Under a work chair's seat, one member ties the seat's posts to the lifting spindle. Take the spindle's axis as zero, x forward. A 38 mm collar on the spindle is welded below. Four 18 mm posts stand on top at about x = −15 and 80 mm, y = ±32 mm. Two struts, 6 mm thick, meet the underside at x = −103 mm, y = ±33.5 mm. A guide block for the backrest, 44 mm wide, is welded below from x = −178 to −122 mm. A person of 1,200 N may sit on the seat's front edge, at x = 178 mm. The chair stands indoors, and 50 are built each year.

With all the weight on the front edge, the front posts press down with 1,200 x 193/95 = 2.44 kN, and the rear ones pull up. At the collar's edge, 61 mm behind the front posts, that is 149 N·m.

A flat plate, 90 mm wide and 10 mm thick, has a section modulus of 1,500 mm³ and sees 99 MPa. Mild steel carries that and welds well. The width also leaves 4 mm outside the posts for their welds. A box section would be lighter, but its thin walls would need reinforcing under each post.

The plate runs from x = −178 to 105 mm. Behind the struts it narrows to the guide block's 44 mm, with 8 mm radii at the shoulders. Laser cutting gives the whole outline in one pass, and nothing is bent or drilled.

The part in CadQuery (millimetres):

```python
"""Seat beam."""

import cadquery as cq

BEAM_T = 10
BEAM_X = (-178, 105)
BEAM_W = 90
GUIDE_L = 56
GUIDE_W = 44

right = [
    (BEAM_X[0], GUIDE_W / 2),
    (BEAM_X[0] + GUIDE_L - 16, GUIDE_W / 2),
    (BEAM_X[0] + GUIDE_L, BEAM_W / 2),
    (BEAM_X[1], BEAM_W / 2),
]

result = (
    cq.Workplane("XY")
    .polyline(right + [(x, -y) for x, y in reversed(right)])
    .close()
    .extrude(BEAM_T)
    .edges("|Z and (not <X)")
    .fillet(8)
    .edges("|Z and <X")
    .fillet(2)
)
```
